- Driven wheel of a first belt stage in a robot arm: 60 teeth, HTD 5M, belt 9 wide.
- Turns on an upright 12 mm shaft. Datum: top of the upper bearing, whose inner ring is 17.1 across and whose outer ring starts at 24. The seal between them stands still, 0.5 below the datum.
- Shaft ends at z = 16, with a key 4 × 4 × 12 centred at z = 8.5. A 16 mm washer clamps the wheel down on the inner ring with 5 kN.
- Belt's middle: z = 11.
- Fixed screw heads stand up to z = 5.5 on a 70 circle, 77 across outside.
- Up to 4.8 N m, reversing; about 960 rpm. Room: a radius of 60 up to z = 9, and 50 above.
- 300 a year.

The belt runs low over a ring of screw heads, so the wheel is dished from below. The hollow is 82 across and its roof lies at z = 11.5, which clears the heads by 6 upward and 2.5 outward. A solid wheel, whose flange starts at z = 4, would strike them.

That leaves a 5 mm web with six 6.6 holes, a rim 4 thick under the tooth roots, and a hub 21 across. The hub stands on the inner ring and stays clear of the outer one, and passes over the seal with 0.5 to spare. It ends at z = 16.5, half a millimetre above the shaft, so the washer clamps it.

One flange, 100 across, is turned on beneath the belt, where the belt would sink.

The wheel is turned from a 7075-T6 slug, its dish and grooves milled and its keyway broached. The key presses with 800 N on about 12 mm², 67 MPa, back and forth; the harder alloy wears less there.

CAD program (CadQuery, mm):

```python
"""Counter pulley. Dished, to pass over the fixed screw heads. Origin on the shaft's axis, 8 below the brief's datum."""

import math
import cadquery as cq


def polar(radius, angle, x=0.0, y=0.0):
    return (x + radius * math.cos(math.radians(angle)), y + radius * math.sin(math.radians(angle)))


EDGE = 0.3
LEAD_IN = 0.5
CLEAR = {3: 3.4, 4: 4.5, 5: 5.5, 6: 6.6, 8: 9, 10: 11}
KEY_SEAT = {4: (2.5, 1.8), 5: (3, 2.3), 6: (3.5, 2.8)}  # DIN 6885: depth in the shaft, depth in the hub
BELT_PITCH = 5
CORD_LINE = 0.57
TOOTH_R, TOOTH_DEPTH, TOOTH_FLARE = 1.6, 2.16, 8
FIRST_BELT = dict(face=11, teeth=(16, 60), z=19)
FLANGE_T = 1.5
COUNTER_FLANGE_D = 100
COUNTER = dict(d=12, upper_z=0, key=(4, 12))
BEARING = dict(w=8)  # 6001-2RS
DISH_D, DISH_WEB, DISH_HUB = 82, 5, 21
DISH_HOLES_PCD, DISH_HOLES_COUNT = 56, 6


def chamfered(corners):
    """The points of a profile; a third number on a corner is its chamfer."""
    points = []
    for k, (r, z, *size) in enumerate(corners):
        if not size:
            points.append((r, z))
            continue
        for other in (corners[k - 1], corners[(k + 1) % len(corners)]):
            step = size[0] / math.dist((r, z), other[:2])
            points.append((r + (other[0] - r) * step, z + (other[1] - z) * step))
    return points


def tip_radius(teeth):
    return teeth * BELT_PITCH / 2 / math.pi - CORD_LINE


def groove_centre(teeth):
    return tip_radius(teeth) - TOOTH_DEPTH + TOOTH_R


def tooth_grooves(teeth, z0, z1):
    centre = groove_centre(teeth)
    flank = polar(TOOTH_R, 90 + TOOTH_FLARE, centre)
    mouth = polar(2, TOOTH_FLARE, *flank)
    groove = (
        cq.Workplane("XY", origin=(0, 0, z0))
        .moveTo(*flank)
        .threePointArc((centre - TOOTH_R, 0), (flank[0], -flank[1]))
        .lineTo(mouth[0], -mouth[1])
        .lineTo(*mouth)
        .close()
        .extrude(z1 - z0)
        .val()
    )
    return cq.Workplane("XY").polarArray(0, 0, 360, teeth).eachpoint(lambda loc: groove.moved(loc))


z0 = FIRST_BELT["z"] - FIRST_BELT["face"] / 2
z1 = FIRST_BELT["z"] + FIRST_BELT["face"] / 2
HUB_Z = COUNTER["upper_z"] + BEARING["w"]


def counter_pulley_profile():
    """With a flange under the belt."""
    tip, bore, rim = tip_radius(FIRST_BELT["teeth"][1]), COUNTER["d"] / 2, COUNTER_FLANGE_D / 2
    return [
        (bore, HUB_Z, EDGE),
        (DISH_HUB / 2, HUB_Z, LEAD_IN),
        (DISH_HUB / 2, z1 - DISH_WEB),
        (DISH_D / 2, z1 - DISH_WEB),
        (DISH_D / 2, z0 - FLANGE_T),
        (rim, z0 - FLANGE_T),
        (rim, z0, LEAD_IN),
        (tip, z0),
        (tip, z1),
        (bore, z1),
    ]


pulley = (
    cq.Workplane("XZ")
    .polyline(chamfered(counter_pulley_profile()))
    .close()
    .revolve(360, (0, 0, 0), (0, 1, 0))
)

dish_holes = (
    cq.Workplane("XY", origin=(0, 0, z1))
    .polarArray(DISH_HOLES_PCD / 2, 0, 360, DISH_HOLES_COUNT)
    .circle(CLEAR[6] / 2)
    .extrude(-DISH_WEB)
)
pulley = pulley.cut(dish_holes)

pulley = pulley.cut(tooth_grooves(FIRST_BELT["teeth"][1], z0, z1))

# DIN 6885, toward +x
key_width = COUNTER["key"][0]
keyway = cq.Workplane("XY", origin=(0, 0, HUB_Z)).box(
    COUNTER["d"] / 2 + KEY_SEAT[key_width][1], key_width, z1 - HUB_Z, centered=(False, True, False)
)
pulley = pulley.cut(keyway)

result = pulley
```
